This plate closes the rear half of a switch panel's floor and brings in earth and signal cables. Datum is the plate's centre, x across the panel and y toward the door.

- The frame above it has captive M6 nuts at x = -331, 0 and 331, y = ±57.5, round a window of 644 x 97 mm.
- The space for the plate is 700 mm wide, from y = -75.5 to the next plate's edge at y = 72.5.
- Up to four single 70 mm² earth cores rise to an earth bar centred on x = -90. Their M25 glands have nuts 32 mm across flats. Unused entries must stay shut.
- Signal cables enter through two M20 blind grommets, grooved for 1.5 mm sheet. They lead to a conduit mouth at x = 184, y = -55, 90 mm up.

Indoor use, IP20, 600 a year.

The grommets' groove sets the thickness at 1.5 mm. The plate is 5052 aluminium, 692 x 143 mm with 3 mm corners, which leaves a gap to the next plate. At 600 a year it is sheared and punched on a turret with standard tools, then powder-coated. Its outer edges are broken 0.2 mm before coating.

Six 6.6 mm holes meet the frame's nuts. Four knockouts of 25.4 mm serve the earth cores. The knockout tool cuts each rim right through but for two tabs 2 mm wide, and leaves the disc 0.8 mm inward, so 0.7 mm of the thickness still joins it at the tabs and the entry stays shut until it is needed. A joint all round would be too strong to knock out: at a shear strength of 140 MPa it would hold π x 25.4 x 0.7 x 140, or about 7.8 kN, and blows that hard would dent the sheet over the frame's window. The two tabs hold 2 x 2 x 0.7 x 140, or about 390 N. The knockouts stand at 45 mm pitch about x = -90. A 32 mm nut is 37 mm over its corners, so neighbours clear by 8 mm. At y = -20 the nuts also stay inside the frame's window.

The two signal holes are 20.4 mm, at x = 164 and 204, one on each side of the conduit's mouth.

The model, in FreeCAD:

```python
"""Rear gland plate."""

import FreeCAD as App
import Part
from FreeCAD import Vector

PLATE = 1.5  # top plate and gland plates
BRIDGE_X = 184
EDGE_BREAK = 0.2  # the outside's cut edges are brushed before the powder goes on
PLATE_WIDTH, PLATE_CORNER = 692, 3
GLAND_DEPTH = 143
PLATE_SCREW_PITCH = 331
PLATE_SCREW_EDGE = 14
GLAND_SCREWS = [(i * PLATE_SCREW_PITCH, j * (GLAND_DEPTH / 2 - PLATE_SCREW_EDGE)) for j in (-1, 1) for i in (-1, 0, 1)]
KNOCKOUT_M25 = 25.4
KNOCKOUT_STEP = 0.8
KNOCKOUT_SLIT = 0.1  # the tool cuts each rim through, but for two tabs
KNOCKOUT_TAB = 2
EARTH_KNOCKOUT_ROW = -20
SIGNAL_HOLE = 20.4  # gland hole M20
SIGNAL_ENTRIES = [(BRIDGE_X + side * 20, -25) for side in (-1, 1)]
MAIN_PITCH = 45
EARTH_AT = (90, 130)
EARTH_WAYS = 6
CLEARANCE = {3.5: 4, 4: 4.5, 4.2: 4.8, 5: 5.5, 6: 6.6, 8: 9, 10: 11}


def spaced(count, pitch, middle=0):
    return [middle + (k - (count - 1) / 2) * pitch for k in range(count)]


REAR_KNOCKOUTS = {KNOCKOUT_M25: [(-u, EARTH_KNOCKOUT_ROW) for u in spaced(EARTH_WAYS - 2, MAIN_PITCH, EARTH_AT[0])]}
depth = GLAND_DEPTH
screws = GLAND_SCREWS
knockouts = REAR_KNOCKOUTS
holes = SIGNAL_ENTRIES

plate = Part.makeBox(PLATE_WIDTH, depth, PLATE, Vector(-PLATE_WIDTH / 2, -depth / 2, 0))
corners = [e for e in plate.Edges if abs(e.CenterOfMass.z - PLATE / 2) < 1e-4]
plate = plate.makeFillet(PLATE_CORNER, corners)
outline = [e for e in plate.Edges if abs(e.CenterOfMass.z - PLATE / 2) > 1e-4]
plate = plate.makeChamfer(EDGE_BREAK, outline)

drills = [Part.makeCylinder(CLEARANCE[6] / 2, PLATE + 2, Vector(x, y, -1)) for x, y in screws]
drills += [Part.makeCylinder(SIGNAL_HOLE / 2, PLATE + 2, Vector(x, y, -1)) for x, y in holes]
plate = plate.cut(drills)

for d, places in knockouts.items():
    openings = [Part.makeCylinder(d / 2, PLATE + 2, Vector(x, y, -1)) for x, y in places]
    discs = [Part.makeCylinder(d / 2 - KNOCKOUT_SLIT, PLATE, Vector(x, y, KNOCKOUT_STEP)) for x, y in places]
    tabs = [  # each strip crosses its disc, and makes both tabs
        Part.makeBox(KNOCKOUT_TAB, d + 2, PLATE - KNOCKOUT_STEP, Vector(x - KNOCKOUT_TAB / 2, y - d / 2 - 1, KNOCKOUT_STEP))
        for x, y in places
    ]
    plate = plate.cut(openings)
    plate = plate.fuse(discs + tabs).removeSplitter()
    rims = [
        e
        for e in plate.Edges
        if isinstance(e.Curve, Part.Circle)
        and abs(e.Curve.Radius - d / 2) < 1e-4
        and abs(e.CenterOfMass.z) < 1e-4
    ]
    plate = plate.makeFillet(EDGE_BREAK, rims)  # the punch rolls these rims over

result = plate
Part.show(result)
```
